To lower its pen, a desk plotter lets its carriage down on a wheel that a servo turns. Design that wheel; ten are needed a year.
- The servo shaft is level, 24 mm above the base with the pen up. The carriage must then sink 4.15 mm.
- The servo turns 80 degrees each way and is rated at 80 N mm.
- Its two-armed horn is 32 mm over the tips, with a 7 mm hub, 4 mm tips and arms 1.5 mm thick. The centre screw's head is 4 mm across.
- The carriage plate stands 10.3 mm beyond the horn's face.
- The carriage presses down with 1.2 N on a waxed laminate surface, with a friction of about 0.2.
- With the pen up, the weight should not load the servo.

A round wheel on an off-centre shaft turns the servo's part-turn into a small drop. Radius and offset must add up to 24 mm: 16.5 and 7.5 mm do. With the centre under the shaft the weight passes through it and asks for no torque. The 4.15 mm drop takes acos(1 - 4.15 / 7.5) = 63.5 degrees, inside the servo's 80. The torque there is 1.2 × (7.5 × 0.895 + 0.2 × 19.8) = 13 N mm, against 80.

It is printed in resin, which holds the fine ribs on the rim and the horn's outline. The seat, 0.5 mm deep with 0.2 mm of play, centres the horn and carries the torque. It is printed facing up, away from the supports. The horn screw doesn't hold the wheel; hot-melt glue, run over the horn's arms and onto the wheel's face, does.

The wheel is 7 mm wide, hollowed to a 2.5 mm web and a 2 mm rim. One of the three 5 mm holes in the web lies on the shaft and clears the horn screw.

The model, in build123d:

```python
"""Lift wheel. The face with the horn's seat is up; the servo shaft lies at x = wheel_offset."""

from math import acos, cos, degrees, radians, sin
from build123d import *

horn_hub_d = 7
horn_tip_d = 4
horn_span = 32
horn_seat_depth = 0.5
horn_seat_play = 0.2
wheel_d, wheel_width, wheel_offset = 33, 7, 7.5
wheel_rim, wheel_web, wheel_round = 2, 2.5, 2
wheel_ribs, rib_width, rib_depth = 90, 0.5, 0.3
wheel_hub_d, wheel_hub_height, wheel_axle_hole, wheel_holes, wheel_hole_d = 5, 2.5, 2, 3, 5


def toward(start, length, angle):
    return start[0] + length * cos(radians(angle)), start[1] + length * sin(radians(angle))


ON = (Align.CENTER, Align.CENTER, Align.MIN)
UNDER = (Align.CENTER, Align.CENTER, Align.MAX)


def horn_outline(play=0):
    """The two tapered arms of a servo horn."""
    tip_x, hub_r, tip_r = (horn_span - horn_tip_d) / 2, horn_hub_d / 2 + play, horn_tip_d / 2 + play
    lean = degrees(acos((hub_r - tip_r) / tip_x))
    tip = [toward((tip_x, 0), tip_r, a) for a in (-lean, 0, lean)]
    hub = [toward((0, 0), hub_r, a) for a in (lean, 90, 180 - lean)]
    with BuildSketch(mode=Mode.PRIVATE) as outline:
        with BuildLine():
            for side in (1, -1):
                tips, hubs = ([(side * x, side * y) for x, y in points] for points in (tip, hub))
                ThreePointArc(*tips)
                Line(tips[2], hubs[0])
                ThreePointArc(*hubs)
                Line(hubs[2], (-tips[0][0], -tips[0][1]))
        make_face()
    return outline.sketch


seat = horn_outline(horn_seat_play)
with BuildPart() as wheel:
    Cylinder(wheel_d / 2, wheel_width, align=ON)
    fillet(wheel.edges().sort_by(Axis.Z)[-1], wheel_round)
    with BuildSketch():
        Circle(wheel_d / 2 - wheel_rim)
    extrude(amount=wheel_width - wheel_web, mode=Mode.SUBTRACT)
    with Locations((0, 0, wheel_width - wheel_web)):
        Cylinder(wheel_hub_d / 2, wheel_hub_height, align=UNDER)
    with BuildSketch():
        with PolarLocations(wheel_d / 2, wheel_ribs):
            Rectangle(2 * rib_depth, rib_width)
    extrude(amount=wheel_width - wheel_web, mode=Mode.SUBTRACT)
    with BuildSketch(Plane.XY.offset(wheel_width)):
        with Locations((wheel_offset, 0)):
            add(seat)
    extrude(amount=-horn_seat_depth, mode=Mode.SUBTRACT)
    Hole(wheel_axle_hole / 2)
    with PolarLocations(wheel_offset, wheel_holes):
        Hole(wheel_hole_d / 2)

result = wheel.part
```
